A wall-climbing robot's left track needs its chassis-side frame plate, 40 a year, for wet vessels. With x forward and z up from the wall, in mm, it fills the 7 mm between a flat chassis rail (M5 bolts at (-144, 50), (98, 34.5), (100, 82); 4 mm dowels at (-104, 72), (76, 58)) and the 45 mm wide track, whose 50 mm belt overlaps it by 2.5 mm above z 90.5 and round the tail. It carries a motor mount with a 53 mm spigot at (141, 51.5), held with its cover by six M3 screws on a 61 mm circle where the plate may be only 4 mm thick; 6 mm axle journals at (-174, 74) and (-161.5, 31); trusses on M3 screws at z 88 (x -140.5, -62.5, -7, 47.5, 92.5) and z 29.5 (x -118.5, -76, -20.5, 24, 68.5); and M3 spacers at (-122.5, 70.5), (83, 71), (-132.5, 33), (86, 32.5). A safety-line eye pulls 400 N on M5 bolts at (-187, 75) and (-162, 75).

The rail lies flat on one face and the belt runs past the other, so both faces need steps. That calls for milling, here from 6061-T6, which also takes the M5 and M3 threads directly.

On the rail's side the heads of the truss and spacer screws are sunk: 4 mm deep for the cap heads, which leaves 3 mm of metal, and 2.5 mm for the low heads along the top and at one spacer. On the track's side a 3.5 mm rebate along the top and tail clears the belt's 2.5 mm overlap by 1 mm.

Round the drive axis I thin the plate to 4 mm over a 79.4 mm circle, with the 53 mm bore and six M3 threads in it. Dowel holes are 3.98 mm, so the pins stay in the plate when the track comes off.

Between the screws the plate carries little, so a 138 × 45 mm window, four smaller ones and four openings in the sill take out weight. One spacer clamps in a slot with 9 mm of travel.

CAD program (CadQuery, mm):

```python
"""Left inner plate. The brief's x and z are x and y here; z = 0 is the face on the track, z = 7 the face on the rail."""

import math
import cadquery as cq

CLEAR = {3: 3.4, 4: 4.5, 5: 5.5, 6: 6.6}  # clearance holes
EDGE = 0.4  # lead-in on shafts and bores
TIGHT = 0.02
INNER_T = 7  # the inner plates
DRIVE = (141, 51.5)
IDLER_SCREW, ROLLER_SCREW = (-174, 74), (-161.5, 31)
JOURNAL_D = 6
PLATE_TOP, PLATE_BOTTOM, PLATE_CHAMFER, PLATE_BOW, PLATE_SHOULDER, SHOULDER_R = 94.5, 20.5, 1.5, 120, 101, 40
NOSE_R, TONGUE_T = 38.7, 4
REBATE_Z, REBATE_DEPTH, REBATE_CORNER = 90.5, 3.5, 12  # room for the belt's edges along the plates' tops and tails
WINDOW, WINDOW_SIZE, WINDOW_R, WINDOW_CHAMFER = (-4.5, 58.5), (138, 45), 5.2, 2
TOP_ROW, BOTTOM_ROW = 88, 29.5
UPPER_SCREWS, LOWER_SCREWS = (-140.5, -62.5, -7, 47.5, 92.5), (-118.5, -76, -20.5, 24, 68.5)
UPPER_SEATS, LOWER_SEATS = [(x, TOP_ROW) for x in UPPER_SCREWS], [(x, BOTTOM_ROW) for x in LOWER_SCREWS]
SPACER_SEATS, LOW_SPACER, SLOT = [(-122.5, 70.5), (83, 71)], (86, 32.5), (-136.5, 33)
SEAT_D, SEAT_FLOOR, BUTTON_D, BUTTON_FLOOR, SEAT_CHAMFER = 6.5, 3, 8, 4.5, 1  # floors: the metal left under the heads
SLOT_SIZE = (23, 13.5)
SLOT_TRAVEL = 9
POCKET_R = 3.2
SILL_POCKETS = [[(a + 6, 23), (b - 6, 23), (b - 6, 33), (a + 6, 33)] for a, b in zip(LOWER_SCREWS, LOWER_SCREWS[1:])]
INNER_WINDOWS = [[(-184, 63), (-174, 43), (-150, 43), (-150, 63)], [(-153, 68), (-131, 68), (-131, 81), (-153, 81)],
                 [(-132, 46), (-119, 46), (-111, 38), (-80, 38), (-80, 81), (-98, 81), (-98, 58), (-132, 58)],
                 [(70, 41), (97, 41), (97, 64), (83, 64), (83, 51), (70, 51)], *SILL_POCKETS]
RAIL_BOLTS, RAIL_DOWELS, DOWEL_D = [(-144, 50), (98, 34.5), (100, 82)], [(-104, 72), (76, 58)], 4
CAP_X = 122.5
MOUNT_PILOT_D = 53
MOUNT_PCD = 61
EYE_BOLTS = [(-187, 75), (-162, 75)]


def polar(centre, radius, angle):
    return centre[0] + radius * math.cos(math.radians(angle)), centre[1] + radius * math.sin(math.radians(angle))


def rounded(points, radius):
    """A prism through the plate's whole thickness, with rounded corners."""
    return cq.Workplane("XY").polyline(points).close().extrude(INNER_T).edges("|Z").fillet(radius)


def wrap(wheels):
    """The loop round (centre, radius, bow) wheels, counter-clockwise; bow is the radius of the run to the next wheel, or None.
    Gives (centre, radius, from angle, to angle) for each arc; straight runs lie between arcs that don't meet."""
    runs = []
    for (a, ra, bow), (b, rb, _) in zip(wheels, wheels[1:] + wheels[:1]):
        far, heading = math.dist(a, b), math.degrees(math.atan2(b[1] - a[1], b[0] - a[0]))
        if bow:
            leave = heading - 180 + math.degrees(math.acos(((bow - ra) ** 2 + far ** 2 - (bow - rb) ** 2) / (2 * far * (bow - ra))))
            centre = polar(a, ra - bow, leave)
            runs.append((leave, math.degrees(math.atan2(b[1] - centre[1], b[0] - centre[0])), centre))
        else:
            leave = heading - math.degrees(math.acos((ra - rb) / far))
            runs.append((leave, leave, None))
    arcs = []
    for (centre, radius, bow), before, (leave, meet, middle) in zip(wheels, runs[-1:] + runs[:-1], runs):
        arcs.append((centre, radius, before[1], before[1] + (leave - before[1]) % 360))
        if bow:
            arcs.append((middle, bow, leave, leave + (meet - leave) % 360))
    return arcs


def loop(arcs):
    centre, radius, a0, _ = arcs[0]
    here = polar(centre, radius, a0)
    outline = cq.Workplane("XY").moveTo(*here)
    for centre, radius, a0, a1 in arcs:
        start, middle, end = (polar(centre, radius, a) for a in (a0, (a0 + a1) / 2, a1))
        if math.dist(here, start) > 0.001:
            outline = outline.lineTo(*start)
        outline = outline.threePointArc(middle, end)
        here = end
    return outline.close()


PLATE_ARCS = wrap([(DRIVE, NOSE_R, None), ((PLATE_SHOULDER, PLATE_TOP - SHOULDER_R), SHOULDER_R, None),
                   (IDLER_SCREW, PLATE_TOP - IDLER_SCREW[1], PLATE_BOW), (ROLLER_SCREW, ROLLER_SCREW[1] - PLATE_BOTTOM, None)])


def plate_rim(height):
    """The outline that the face's chamfer follows."""
    below = cq.Workplane("XY").box(400, 20, height, centered=False).translate((DRIVE[0] + 40 - 400, PLATE_BOTTOM - 20, 0))
    return loop(PLATE_ARCS).extrude(height).cut(below)


def plate_blank(height):
    """The plate's outline: flat along the bottom, round at the nose."""
    notch = (DRIVE[0] - math.sqrt(NOSE_R ** 2 - (DRIVE[1] - PLATE_BOTTOM) ** 2), PLATE_BOTTOM, height / 2)
    nose = cq.Workplane("XY").moveTo(*DRIVE).circle(NOSE_R).extrude(height)
    return (
        plate_rim(height)
        .union(nose)
        .edges("|Z")
        .edges(cq.selectors.NearestToPointSelector(notch))
        .fillet(POCKET_R)
    )


def plate_land():
    """What the rebate leaves of a plate's back: it lies inside the taut belt's teeth at every setting of the axles."""
    return loop(wrap([(DRIVE, REBATE_Z - DRIVE[1], None), (IDLER_SCREW, REBATE_Z - IDLER_SCREW[1], None), (ROLLER_SCREW, REBATE_CORNER, None)]))


def mouth(centre, size):
    """Selects the edges of a recess in the plate's face."""
    (x, y), (dx, dy) = centre, (size[0] / 2 + 0.1, size[1] / 2 + 0.1)
    return cq.selectors.BoxSelector((x - dx, y - dy, INNER_T - 0.1), (x + dx, y + dy, INNER_T + 0.1))


def seat(clear, head, floor):
    """The cutter for a screw's hole and the chamfered seat of its head; z = 0 is the plate's face."""
    profile = [(0, 0), (head / 2 + SEAT_CHAMFER, 0), (head / 2, -SEAT_CHAMFER), (head / 2, floor - INNER_T),
               (clear / 2, floor - INNER_T), (clear / 2, -INNER_T), (0, -INNER_T)]
    return cq.Workplane("XZ").polyline(profile).close().revolve(360, (0, 0, 0), (0, 1, 0)).val()


AXLE_SEATS = [IDLER_SCREW, ROLLER_SCREW]
NOSE_STEP_R = NOSE_R + 1

# blank, with the chamfer round its face
plate = plate_rim(INNER_T).faces(">Z").edges().chamfer(PLATE_CHAMFER).union(plate_blank(TONGUE_T))
plate = plate.cut(rounded([(CAP_X, REBATE_Z), (200, REBATE_Z), (200, 110), (CAP_X, 110)], POCKET_R))

# rebate
rebate = cq.Workplane("XY").rect(600, 400).extrude(REBATE_DEPTH).cut(plate_land().extrude(REBATE_DEPTH))
plate = plate.cut(rebate)

# window and slot
window = cq.Workplane("XY").moveTo(*WINDOW).rect(*WINDOW_SIZE).extrude(INNER_T).edges("|Z").fillet(WINDOW_R)
plate = plate.cut(window).edges(mouth(WINDOW, WINDOW_SIZE)).chamfer(WINDOW_CHAMFER)
plate = (
    plate.copyWorkplane(cq.Workplane("XY", origin=(0, 0, INNER_T)))
    .pushPoints([SLOT])
    .slot2D(*SLOT_SIZE)
    .cutBlind(SEAT_FLOOR - INNER_T)
    .edges(mouth(SLOT, SLOT_SIZE))
    .chamfer(SEAT_CHAMFER)
    .pushPoints([SLOT])
    .slot2D(SLOT_TRAVEL + CLEAR[3], CLEAR[3])
    .cutThruAll()
)

# nose
plate = (
    plate.copyWorkplane(cq.Workplane("XY", origin=(*DRIVE, TONGUE_T)))
    .circle(NOSE_STEP_R)
    .cutBlind(INNER_T - TONGUE_T)
    .pushPoints([(0, 0)])
    .cskHole(MOUNT_PILOT_D, MOUNT_PILOT_D + 2 * EDGE, 90)
    .polarArray(MOUNT_PCD / 2, 0, 360, 6)
    .hole(3)
)

# holes and seats
lead_in = cq.Solid.makeCone(JOURNAL_D / 2 + EDGE, JOURNAL_D / 2, EDGE, cq.Vector(0, 0, -INNER_T))
low_seat = seat(CLEAR[3], SEAT_D, SEAT_FLOOR)
high_seat = seat(CLEAR[3], SEAT_D, BUTTON_FLOOR)
button_seat = seat(CLEAR[3], BUTTON_D, BUTTON_FLOOR)
plate = (
    plate.copyWorkplane(cq.Workplane("XY", origin=(0, 0, INNER_T)))
    .pushPoints(RAIL_BOLTS + EYE_BOLTS)
    .hole(5)
    .pushPoints(RAIL_DOWELS)
    .hole(DOWEL_D - TIGHT)
    .pushPoints(AXLE_SEATS)
    .hole(JOURNAL_D)
    .pushPoints(AXLE_SEATS)
    .cutEach(lambda loc: lead_in.moved(loc), True)
    .pushPoints(LOWER_SEATS + SPACER_SEATS)
    .cutEach(lambda loc: low_seat.moved(loc), True)
    .pushPoints(UPPER_SEATS)
    .cutEach(lambda loc: high_seat.moved(loc), True)
    .pushPoints([LOW_SPACER])
    .cutEach(lambda loc: button_seat.moved(loc), True)
)

# pockets, right through
for points in INNER_WINDOWS:
    plate = plate.cut(rounded(points, POCKET_R))

result = plate
```
